- Seals a metal cable hood to the flat side of a motor's rear shield.
- Datum: centre of the wire hole in the shield; x runs along the motor, y across it.
- A grommet of 7.2 mm outside diameter stands out of that hole by 3.2 mm.
- Shield face: flat from x = -7.6 to 10.9.
- The hood's opening to be sealed round: x = -4.6 to 8.4, y = -6.75 to 6.75.
- The hood has a channel along x, 18 mm wide and 0.8 mm deep, over the seal. Its ears touch the shield metal to metal, which fixes that depth.
- IP54, up to 90 °C, no movement.
- 5,000 pieces a year.

The gap is fixed at 0.8 mm by metal contact, so the sheet's thickness alone sets the squeeze. Standard 1 mm NBR is pressed by 0.2 mm, or 20%, at its nominal thickness, however hard the screws are tightened. Common sheet can be 0.2 mm thinner, though, and would then not be pressed at all. So the sheet must be ordered to 1 ± 0.1 mm, which is pressed by 0.1 to 0.3 mm, or 11 to 27%.

A flat outline with one hole needs only a steel-rule die. The gasket is 17.5 mm wide, which leaves 0.25 mm a side in the 18 mm channel and overlaps the opening by 2 mm on both sides. It is 17 mm long, from x = -7.1 to 9.9. That stays on the shield's face and reaches 2.5 and 1.5 mm past the opening's ends.

The 7.2 mm hole fits round the grommet, which holds the gasket in place while the hood goes on. It stands 1.4 mm off the middle of the sheet, because the wire hole is not in the middle of the hood's opening. Corners are rounded to 1 mm.

CAD program (build123d, mm):

```python
"""Hood gasket. The origin is the middle of the sheet, on the shield's face; the centre of the wire hole is at x = -1.4."""

from build123d import *

FRONT_L = 17
HOUSING_L = 50
REAR_L = 18.5
HOUSING_X = -FRONT_L - HOUSING_L
REAR_X = HOUSING_X - REAR_L
WIRE_HOLE_Z = 7.6
GROMMET = (5.6, 7.2, 6)
HOOD_MIDDLE = 8
HOOD_X = REAR_X + 1
GASKET = (17, 17.5, 1)
GASKET_T = 1
GASKET_HOLE_AT = REAR_X + WIRE_HOLE_Z - HOOD_X - HOOD_MIDDLE

with BuildPart() as gasket:
    with BuildSketch():
        RectangleRounded(*GASKET)
        with Locations((GASKET_HOLE_AT, 0)):  # the grommet locates it
            Circle(GROMMET[1] / 2, mode=Mode.SUBTRACT)
    extrude(amount=GASKET_T)

result = gasket.part
```
